Between the two rows of tubes in a magnetic separation rack stands a wall that joins an acrylic base to an acrylic top plate, both 76.2 mm long, and holds three magnets 12.7 mm across and 9.5 mm long, with a pole towards each row. With the middle of the base's upper face as datum, the wall enters grooves 9.2 mm wide whose floors lie at -1 and +32 mm, and the magnets' centres are 11.7 mm up, at 0 and 22.2 mm to either side. It must let light through to the tubes, withstand 70 N pressed down 17.2 mm from its mid-plane and 65 N pulling a magnet straight out, and survive wiping with dilute bleach, at 2,000 pieces a year.

Light has to pass and both neighbours are acrylic, so this is clear cast acrylic, cemented in. The faces stay as cast, because they are already clear; only the two ends are polished after routing.

The height is 33 mm, from groove floor to groove floor. A thickness of 9 mm leaves 0.1 mm for cement on each side and lets the magnets stand 0.25 mm proud of both faces, so nothing lies between pole and tube.

The bores are 12.8 mm, a slip fit for epoxy, since a press fit would craze the acrylic. A 0.5 mm lead-in on one face guides the magnet and holds a ring of epoxy. The 65 N pull gives 65 / (π x 12.8 x 8.5) = 0.19 MPa in the glue.

The weakest section runs through the bores, where about 36 mm of length remains at the lead-in face: 70 x 17.2 / (36 x 9²/6) = 2.5 MPa, low for acrylic.

CAD program (FreeCAD, mm):

```python
"""Magnet wall, drawn lying flat: X runs along it, Y is up in the rack and Z points to the rack's back.

The origin is the wall's centre, 15.5 mm above the middle of the base's upper face.
"""

from math import radians, tan
import FreeCAD as App
import Part
from FreeCAD import Vector

LENGTH = 76.2
TOP_T = 9
SHEET_SPREAD = 0.5  # each way, in the thickness of one batch
WALL_T = 9  # its blanks are gauged into lots within 0.1, and the grooves are cut to suit each lot
GROOVE_DEEP = 1
PLACES = 3
PITCH = 22.2
LEAD_IN = 0.5  # deep
LEAD_IN_ANGLE = 60
TUBE_HANG = 39.4  # the longest tube, from under its rim to its tip
TIP_GAP = SHEET_SPREAD + 0.1  # so that this tip clears the base under the thinnest top plate
MAGNET_D = 12.7
MAGNET_UP = 12.7  # above the wall's lower edge
BORE_D = MAGNET_D + 0.1  # a close slip fit; the epoxy fills a lead-in at the back
FLARE = LEAD_IN * tan(radians(LEAD_IN_ANGLE / 2))
WALL_H = TUBE_HANG + TIP_GAP - TOP_T + 2 * GROOVE_DEEP
PLACE_X = [(i - (PLACES - 1) / 2) * PITCH for i in range(PLACES)]
BORES = [(x, MAGNET_UP - WALL_H / 2) for x in PLACE_X]

wall = Part.makeBox(LENGTH, WALL_H, WALL_T, Vector(-LENGTH / 2, -WALL_H / 2, -WALL_T / 2))
for x, y in BORES:
    bore = Part.makeCylinder(BORE_D / 2, WALL_T, Vector(x, y, -WALL_T / 2))
    lead_in = Part.makeCone(BORE_D / 2, BORE_D / 2 + FLARE, LEAD_IN, Vector(x, y, WALL_T / 2 - LEAD_IN))
    wall = wall.cut(bore).cut(lead_in)

result = wall
Part.show(result)
```
